This is the hinged upright of a 20 mm thick cabinet door, 955 high, with glass above and slats below. Heights are from its lower end.

1. A gap of 2 mm parts it from the cabinet post.
2. Three butt hinges, 60 long with 6.5 mm knuckles, centre on 84, 477.5 and 871. One leaf lies flat on the post. The screws are 3.5 x 16, 9.5 behind the door's front.
3. Rails 50 high start at 0, 455 and 905. Their tenons are 6 thick and 17.5 long, at mid-thickness. Slats with the same tongues fill 50 to 455.
4. A pane 347 x 432 x 4 is centred on 705, behind an opening 315 x 400. It goes in from the rear and can be replaced.
5. The door weighs 5 kg.
6. The front shows saw marks.
7. 2,000 a year.

Weight is a small matter: 50 N acting 0.21 m out, over hinges 0.787 m apart, pulls with 13 N. The width comes from fitting a groove and hinge screws into the same piece.

One groove, 6.2 wide and 18 deep, runs the full length and takes both tenons and slats. The stile is acacia, 50 wide. Each hinge has a recess 4.5 deep, the 6.5 knuckle less the 2 mm gap, cut right across the edge. The screws lie in the plane of the groove, but their holes end about 12 mm short of it.

For the pane, a rebate 18 wide is routed from the rear, leaving 6 mm of wood in front. It gives the glass 2 mm of room at the edge and has 4 mm corners. Two fine pilot holes in its side take the pins of a removable bead.

The front edges are broken by 1 mm and the face is scored.

The part in FreeCAD (millimetres):

```python
"""Left hinge stile. The stile on that side of a door; the origin is the foot of its grooved edge."""

import FreeCAD as App
import Part
from FreeCAD import Vector

FIT, PLAY = 0.2, 0.5  # room in a glued groove; room at the end of a tenon or the edge of a panel
EASE = 1
CORNER_R = 4  # routed inside corners
TONGUE_T, GROOVE_D = 6, 18  # one tongue and groove for doors, ends and top
GROOVE_W = TONGUE_T + FIT
PILOT, SCREW_ROOM = 0.7, 0.5  # pilot hole as a share of the screw; room round a screw and under its tip
SAW_DEPTH, SAW_REPEAT, SAW_AT = 0.8, 150, (5, 12, 33, 47, 52, 76, 98, 105, 129, 141)  # places within one repeat
SAW_SPANS = (0.1, 0.9), (0.4, 0.9), (0.1, 0.6), (0.2, 0.9), (0.1, 0.5)  # from and to, as shares of the face's width
HINGE_SCREW = (3.5, 16)
BEAD_PILOT = (1.3, 15)
HINGE_L = 60
HINGE_T = 1.5
HINGE_K = 6.5
HINGE_SINK = 7.4
HINGE_HX = 13
HINGE_HY = (-21, 0, 21)
HEIGHT = 1397
TOP_T = 25
CLEARANCE = 70
RAIL_H = 38
LIP = 19
NICHE_H = 248
SILL_Z, CASE_H = CLEARANCE + RAIL_H, HEIGHT - TOP_T
NICHE_Z = CASE_H - RAIL_H - NICHE_H
HEAD_Z = NICHE_Z - LIP
GAP = 2
FRAME_W = 50
GLASS_H = 400
HINGE_IN = 84
DOOR_T = 20
GLASS_T = 4
GLASS_Y = 6
GLASS_BED = 1
BEAD_PIN_AT = 110
DOOR_Z = SILL_Z + GAP
TALL = HEAD_Z - GAP - DOOR_Z
GLASS_Z = TALL - FRAME_W - GLASS_H / 2
HINGE_Z = (HINGE_IN, TALL / 2, TALL - HINGE_IN)
BEAD_T = DOOR_T - GLASS_Y - GLASS_T - GLASS_BED
BEAD_Y = DOOR_T - BEAD_T / 2
HINGE_OUT = 3.5  # the pin stands so far before the front
HINGE_SCREW_Y, HINGE_SEAT = HINGE_HX - HINGE_OUT, HINGE_T + HINGE_SCREW[0] - HINGE_SINK / 2  # a screw's place, and its head over the wood


def saw_cut(length):
    """A vee along y that is deepest in its middle and runs out at both ends."""
    ring = [Vector(SAW_DEPTH, 0, 0), Vector(0, 0, SAW_DEPTH), Vector(-SAW_DEPTH, 0, 0), Vector(0, 0, -SAW_DEPTH)]
    faces = []
    for tip in (Vector(0, -length / 2, 0), Vector(0, length / 2, 0)):
        for p, q in zip(ring, ring[1:] + ring[:1]):
            faces.append(Part.Face(Part.makePolygon([tip, p, q, tip])))
    return Part.makeSolid(Part.makeShell(faces))


def saw_marks(body, middle, grain, length, width, normal=Vector(0, -1, 0)):
    """Scores the field of a show face that lies round this middle."""
    along = [start + x for start in range(0, int(length), SAW_REPEAT) for x in SAW_AT if start + x < length - SAW_AT[0]]
    face = App.Placement(middle, App.Rotation(grain, normal.cross(grain), normal, "ZXY"))
    marks = []
    for i, (a, b) in enumerate(SAW_SPANS):
        vee = saw_cut((b - a) * width)
        for x in along[i :: len(SAW_SPANS)]:
            place = Vector(x - length / 2, (a + b - 1) / 2 * width, 0)
            mark = vee.copy()
            mark.Placement = face.multiply(App.Placement(place, App.Rotation()))
            marks.append(mark)
    return body.cut(marks)


height = TALL
edge = -FRAME_W

stile = Part.makeBox(FRAME_W, DOOR_T, height, Vector(edge, 0, 0))
stile = stile.makeChamfer(EASE, [e for e in stile.Edges if e.BoundBox.YMax < 0.1])
groove = Part.makeBox(GROOVE_D, GROOVE_W, height, Vector(-GROOVE_D, (DOOR_T - GROOVE_W) / 2, 0))
stile = stile.cut(groove)

# rebate for the pane
rebate = Part.makeBox(
    2 * GROOVE_D,
    DOOR_T - GLASS_Y,
    GLASS_H + 2 * GROOVE_D,
    Vector(-GROOVE_D, GLASS_Y, GLASS_Z - GLASS_H / 2 - GROOVE_D),
)
rebate = rebate.makeFillet(CORNER_R, [e for e in rebate.Edges if abs(e.tangentAt(e.FirstParameter).y) > 0.9])
stile = stile.cut(rebate)

d, length = BEAD_PILOT
for z in (GLASS_Z - BEAD_PIN_AT, GLASS_Z + BEAD_PIN_AT):
    stile = stile.cut(Part.makeCylinder(d / 2, length, Vector(-GROOVE_D, BEAD_Y, z), Vector(-1, 0, 0)))

seat = edge + HINGE_K - GAP
seat_l = HINGE_L + PLAY
hinge_seats = [Part.makeBox(HINGE_K - GAP, DOOR_T, seat_l, Vector(edge, 0, z - seat_l / 2)) for z in HINGE_Z]
stile = stile.cut(hinge_seats)

# Pilot holes under a thin plate, sunk for the part of each head that passes it.
d, length = HINGE_SCREW
pilot_r = round(PILOT * d, 1) / 2
sink_r = d - HINGE_SEAT + SCREW_ROOM / 2
for z in HINGE_Z:
    for dz in HINGE_HY:
        at = Vector(seat, HINGE_SCREW_Y, z + dz)
        pilot = Part.makeCylinder(pilot_r, length - HINGE_SEAT + SCREW_ROOM, at, Vector(1, 0, 0))
        sink = Part.makeCone(sink_r, 0, sink_r, at, Vector(1, 0, 0))
        stile = stile.cut(pilot.fuse(sink))

result = saw_marks(stile, Vector(edge / 2, 0, height / 2), Vector(0, 0, -1), height, FRAME_W).removeSplitter()
Part.show(result)
```
